- Turns the 4.95 mm forward stroke of an air piston into 4 mm of outward travel of three jaws, 120° apart, and pulls them back.
- Heights from the end of its stem, jaws closed.
- Piston: sits on the stem's end in a 12.00 mm socket, 4 deep. An M5 bolt reaches 6.3 mm into the stem.
- Body: 12.00 mm bore from 8.95 to 14.8, with a rod seal. In front of it a cavity 30 mm across, closed by a plate at 29.25.
- Three columns for the plate's screws stand in the cavity on a 22 mm circle, midway between the jaws: 3 mm in radius, widening outward at 60°.
- Each jaw ends in a T-hook, 7.5 wide and 2.88 thick, on a 2.7 neck. It leans 40° from the axis. Its underside is at radius 4.6 at height 23.8.
- Force: 880 N forward, 800 N back. Greased for life.
- 2,000 a year.

Three hooks slide under load in this piece and a seal runs on its stem, so it is 16MnCr5, case hardened 0.4 mm deep to 58 HRC. It is turned first, then the lobes and tracks are milled, and after hardening the stem is ground to 11.96 h6.

The tracks are 7.8 × 3 mm with a 4.2 mm mouth. That gives each hook 0.06 mm to floor and lips and 0.15 mm at each side. They are milled to size before hardening, since a wheel can't easily reach under the lips.

The head is 29 mm across and 8.5 mm high, and stays 0.5 mm short of the plate at full stroke. Between the jaws it is cut back to three lobes that clear the screw columns by 0.5 mm. They widen outward, so the lips hang on thick walls.

The front cone runs parallel to the tracks. The rear cone is square to them, so floors and lips end blunt. The lips are eased by 0.1 mm at their thin front edge, where no hook should bear.

The model, in build123d:

```python
"""Wedge cam."""

from math import cos, radians, sin, tan
from build123d import *

JAWS = 3
JAW_ANGLES = [360 / JAWS * k for k in range(JAWS)]
BETWEEN = 180 / JAWS                        # screws stand midway between the jaws
WEDGE = 40                                  # lean of the tracks from the axis
RATIO = tan(radians(WEDGE))                 # jaw travel for 1 mm of piston travel
PITCH = {3: 0.5, 4: 0.7, 5: 0.8}            # ISO metric coarse
DRILL_POINT = 140
EDGE = 0.3
LEAD_IN, LEAD_ANGLE = 0.4, 30               # cones that the seals pass
LEAD_SLOPE = tan(radians(LEAD_ANGLE))
LEAD_L = LEAD_IN / LEAD_SLOPE
UNDERCUT, UNDERCUT_W = 0.2, 0.8             # relief beside a ground face
ROOT_R = 0.5                                # inside corners of the tracks
SCREW_PCD = 22
STEM_D = 12
BOLT_M = 5
STEM_L, STEM_PLAY, STEM_THREAD, STEM_DRILL = 15.3, 0.04, 8, 10.5
STEM_R = (STEM_D - STEM_PLAY) / 2
HEAD_H, HEAD_D = 8.5, 29
CAM_L = STEM_L + HEAD_H
LOBE_R, LOBE_ROOT_R, LOBE_GAP = 3, 3.5, 60  # a vee of this angle round each plate screw; the lobes widen toward their lips
TRACK_R = 4.5                               # radius of a track's floor at the front of the head
TRACK_W, TRACK_H, TRACK_MOUTH, TRACK_LIP = 7.8, 3, 4.2, 2.5
LIP_EASE, LIP_EASE_R = 0.1, 3.35            # a round relief under the lips' thin front edge, so that no hook bears on it
LIP_EASE_AT = TRACK_H * RATIO - 0.5         # its centre, measured down the track
HEAD_FRONT_R = TRACK_R + (TRACK_H + TRACK_LIP) / cos(radians(WEDGE))
HEAD_CONE_H = (HEAD_D / 2 - HEAD_FRONT_R) / RATIO
HEAD_REAR_R = 11                            # the rear cone is square to the tracks, so that floors and lips end blunt
HEAD_FOOT_H = (HEAD_D / 2 - HEAD_REAR_R) * RATIO
CAM_TRACK = Pos(TRACK_R, 0, CAM_L) * Rot(0, 90 - WEDGE, 0)


def turned(*outline):
    """A solid of revolution about z, from (radius, height) corners."""
    with BuildPart() as solid:
        with BuildSketch(Plane.XZ):
            Polygon(*outline, align=None)
        revolve(axis=Axis.Z)
    return solid.part


def point_length(d):
    return d / 2 / tan(radians(DRILL_POINT / 2))


def tapped(m, thread, depth, sink=EDGE):
    """The room of a countersunk, tapped blind hole below z = 0."""
    core = m - PITCH[m]
    return turned((0, 0), (0, -depth - point_length(core)), (core / 2, -depth), (core / 2, -thread),
                  (m / 2, -thread), (m / 2, -sink), (m / 2 + sink, 0))


def lobes(room=0):
    """The three-lobed outline of the cam's head, or of its cavity with room all round."""
    half = radians(LOBE_GAP / 2)
    with BuildSketch() as outline:
        Circle(HEAD_D / 2 + room)
        with PolarLocations(SCREW_PCD / 2 - (LOBE_ROOT_R - room) / sin(half), JAWS, BETWEEN):
            Polygon((0, 0), (HEAD_D, -HEAD_D * tan(half)), (HEAD_D, HEAD_D * tan(half)), align=None, mode=Mode.SUBTRACT)
        tips = outline.vertices().sort_by_distance((0, 0, 0))[JAWS:]
        fillet([v for v in tips if abs(v.Y) > 1], LOBE_R + room)
        fillet(outline.vertices().sort_by_distance((0, 0, 0))[:JAWS], LOBE_ROOT_R - room)
    return outline.sketch


def cam_outline():
    """(radius, height) corners of the turned cam, from the end of the stem."""
    return [(STEM_R - LEAD_IN, 0), (STEM_R, LEAD_L), (STEM_R, STEM_L), (HEAD_REAR_R, STEM_L), (HEAD_D / 2, STEM_L + HEAD_FOOT_H),
            (HEAD_D / 2, CAM_L - HEAD_CONE_H), (HEAD_FRONT_R, CAM_L)]


head, bolt_hole = lobes(), tapped(BOLT_M, STEM_THREAD, STEM_DRILL)
with BuildPart() as cam:
    # stem and coned head, with a grinding relief and the bolt's thread
    add(turned((0, 0), *cam_outline(), (0, CAM_L)))
    with BuildSketch(Plane.XZ):
        with Locations((STEM_R, STEM_L)):
            Rectangle(2 * UNDERCUT, UNDERCUT_W, align=(Align.CENTER, Align.MAX))
    revolve(axis=Axis.Z, mode=Mode.SUBTRACT)
    add(bolt_hole, rotation=(180, 0, 0), mode=Mode.SUBTRACT)
    # three lobes, each with an inclined T-track whose lips are eased at the front
    extrude(head, CAM_L, dir=(0, 0, 1), mode=Mode.INTERSECT)
    for angle in JAW_ANGLES:
        track = Rot(0, 0, angle) * CAM_TRACK
        with BuildSketch(Plane(track * Plane.YZ.location)):
            RectangleRounded(TRACK_W, TRACK_H, ROOT_R, align=(Align.CENTER, Align.MIN))
            Rectangle(TRACK_MOUTH, HEAD_H, align=(Align.CENTER, Align.MIN))
        extrude(amount=HEAD_D, both=True, mode=Mode.SUBTRACT)
        with Locations(track * Pos(LIP_EASE_AT, 0, TRACK_H)):
            Cylinder(LIP_EASE_R, 2 * LIP_EASE, mode=Mode.SUBTRACT)

result = cam.part
```
